Design the piece that fastens a union nut to the back of a bath mixer's valve barrel. Measure from the barrel's back face.

1. Barrel: an M18x1 hole 12 mm deep, with an 18.4 mm bore in its first 3 mm for a 16x1.5 O-ring.
2. Nut: 21.8 mm hole through a 2 mm lip, G3/4 inside. It must turn freely and cannot be passed over the piece once that is in the barrel.
3. The nut pulls the piece against a flat rubber washer, 23.5 mm outside with a 15 mm hole.
4. It is tightened to 25 N·m with the nut already on it, so no spanner can reach its outside.
5. The mixer hangs on two of these: 9 N·m of bending each at the barrel's face.
6. Water at 10 bar and 80 °C passes through, with 75 mm² or more free.

The yearly need is 40,000.

Since the nut hides the outside, the piece is driven from within: a 10 mm hexagon runs right through it. The hexagon is also the waterway, with 88 mm².

It is turned from CW617N brass bar, and the hexagon is broached. From the barrel outwards come a 9 mm spigot, with 6 mm of M18x1 and a 16 mm neck for the O-ring, a 21.5 mm shank for the nut, and a 23.8 mm flange 2 mm thick. The flange overlaps the nut's lip by 1 mm all round and presses on the washer. The shank is 2.5 mm long, which gives the 2 mm lip 0.5 mm of play.

The O-ring's gap is (18.4 − 16) / 2 = 1.2 mm, a 20% squeeze of its 1.5 mm cord.

The neck is the weakest section, 2.2 mm thick at the hexagon's corners. Bending gives 9,000 / 289 = 31 MPa, and tightening about 43 MPa in shear.

The part in CadQuery (millimetres):

```python
"""Inlet nipple."""

import math

import cadquery as cq

FINE = 1
INLET = 18
INLET_NECK = 16
NECK_L = 3
NUT_LIP = 2
NUT_GAP = 0.5
NIPPLE_SHANK, NIPPLE_FLANGE, NIPPLE_FLANGE_L, NIPPLE_L, NIPPLE_KEY = 21.5, 23.8, 2, 9, 10
NIPPLE_BACK = NUT_GAP + NUT_LIP + NIPPLE_FLANGE_L


def spigot(d, neck, length, pitch=FINE, neck_l=NECK_L):
    """The side of a male thread from its tip at -length to the neck at its shoulder, z = 0."""
    lead = 0.6 * pitch
    return [(d / 2 - lead, -length), (d / 2, lead - length), (d / 2, -neck_l - lead), (d / 2 - lead, -neck_l), (neck / 2, -neck_l), (neck / 2, 0)]


NIPPLE = [*spigot(INLET, INLET_NECK, NIPPLE_L), (NIPPLE_SHANK / 2, 0), (NIPPLE_SHANK / 2, NUT_GAP + NUT_LIP), (NIPPLE_FLANGE / 2, NUT_GAP + NUT_LIP), (NIPPLE_FLANGE / 2, NIPPLE_BACK)]

key = (
    cq.Workplane("XY")
    .polygon(6, (NIPPLE_KEY + 0.1) / math.cos(math.pi / 6))  # for a 10 mm hexagon key
    .extrude(NIPPLE_L, both=True)
)

nipple = (
    cq.Workplane("XZ")
    .polyline([(0, -NIPPLE_L), *NIPPLE, (0, NIPPLE_BACK)])
    .close()
    .revolve(360, (0, 0, 0), (0, 1, 0))
    .cut(key)
)

result = nipple
```
